Two arms carry the pipettor's head out through the front of its tower. Between them a cover must keep fingers and spills off the lift screw.

Distances are from the screw's axis, heights from the foot plate.

- Arms: they run up and down with inner faces 56 mm to each side.
- Nut cage: travels behind the cover, 68 mm wide, its front 13 mm ahead of the axis.
- Hood: its rear edge travels 21 mm ahead.
- Bearing housing: front face 16 mm ahead, M3 threads at 6 mm height, 20 mm to each side.
- Top plate: 135 mm wide, from 467 to 477 mm height, front edge 14 mm ahead. M3 threads in its top lie 6 mm ahead, 35 mm to each side.
- Cables pass below foot plate level.

Allow for a hand pressing on the middle with 50 N; the cover must not touch the cage. It is seen, and is wiped with 70% ethanol. 300 a year.

The cover has only 8 mm between cage and hood, so it is thin sheet made stiff by its edges. It is laser cut from 2 mm 5052-H32, bent with a 2 mm inside radius and powder coated.

It is 110 mm wide, which leaves 1 mm to each arm. It lies against the bearing housing, 3 mm in front of the cage and 3 mm behind the hood.

Both long edges are bent back 10 mm. That raises the section's stiffness from 73 to about 940 mm⁴. With 50 N at mid-height it gives 50 x 471³ / (48 x 70,000 x 940) = about 1.7 mm and stays off the cage. Flat sheet would hit it.

The flanges end at 460 mm, because higher up they would run into the top plate. A 20 mm tab at the top folds over that plate and takes two M3 screws. Two more hold the foot. The lower edge stops 0.5 mm above the foot plate.

The part in OpenSCAD (millimetres):

```openscad
// Front panel. x runs back from its front face, 18 mm ahead of the screw's axis; z is the height above the foot plate.
// TOWER_FRONT and the x of PANEL_TOP count from a line 24 mm ahead of that axis.

$fn = 96;

TOWER_FRONT = 6;
SHEET = 2;
BEND_R = 2;
PANEL_HALF = 55;
PANEL_FLANGE = 10;
PANEL_TAB = 20;
PANEL_ENDS = [16, 460];
PANEL_FOOT = 0.5;
UPRIGHT_H = 467;
TOP_T = 10;
PANEL_LOW = [[-20, 6], [20, 6]];
PANEL_TOP = [[18, -35], [18, 35]];
UP = [0, 0, 0];
FRONT = [0, -90, 0];
CLEAR_3 = 3.4;

t = SHEET;
r = BEND_R;
top = UPRIGHT_H + TOP_T + SHEET;
eps = 0.01;

function arc(centre, radius, from, to, steps = $fn / 4) =
    [for (i = [0 : steps])
        let (a = from + (to - from) * i / steps)
        centre + radius * [cos(a), sin(a)]];

// The sheet's bend, with its outside at end (the top's height, or half the width), and its lip that reaches out to x = reach.
function lip(end, reach) = concat(
    arc([r + t, end - r - t], r + t, 180, 90),
    [[reach, end], [reach, end - t]],
    arc([r + t, end - r - t], r, 90, 180)
);

function mirrored(half) = concat(
    half,
    [for (i = [len(half) - 1 : -1 : 0]) [half[i][0], -half[i][1]]]
);

// Holes that start at the points, where their open ends look along way.
module holes(points, way, d, depth) {
    for (p = points)
        translate(p)
            rotate(way)
                translate([0, 0, -depth - eps])
                    cylinder(d = d, h = depth + 2 * eps);
}

difference() {
    union() {
        rotate([90, 0, 0])
            linear_extrude(height = 2 * (PANEL_HALF - r - t - 1), center = true)
                polygon(concat(lip(top, PANEL_TAB), [[t, PANEL_FOOT], [0, PANEL_FOOT]]));
        translate([0, 0, PANEL_ENDS[0]])
            linear_extrude(height = PANEL_ENDS[1] - PANEL_ENDS[0])
                polygon(mirrored(lip(PANEL_HALF, PANEL_FLANGE)));
    }
    holes([for (p = PANEL_LOW) [0, p[0], p[1]]], FRONT, CLEAR_3, t);
    holes([for (p = PANEL_TOP) [p[0] - TOWER_FRONT, p[1], top]], UP, CLEAR_3, t);
}
```
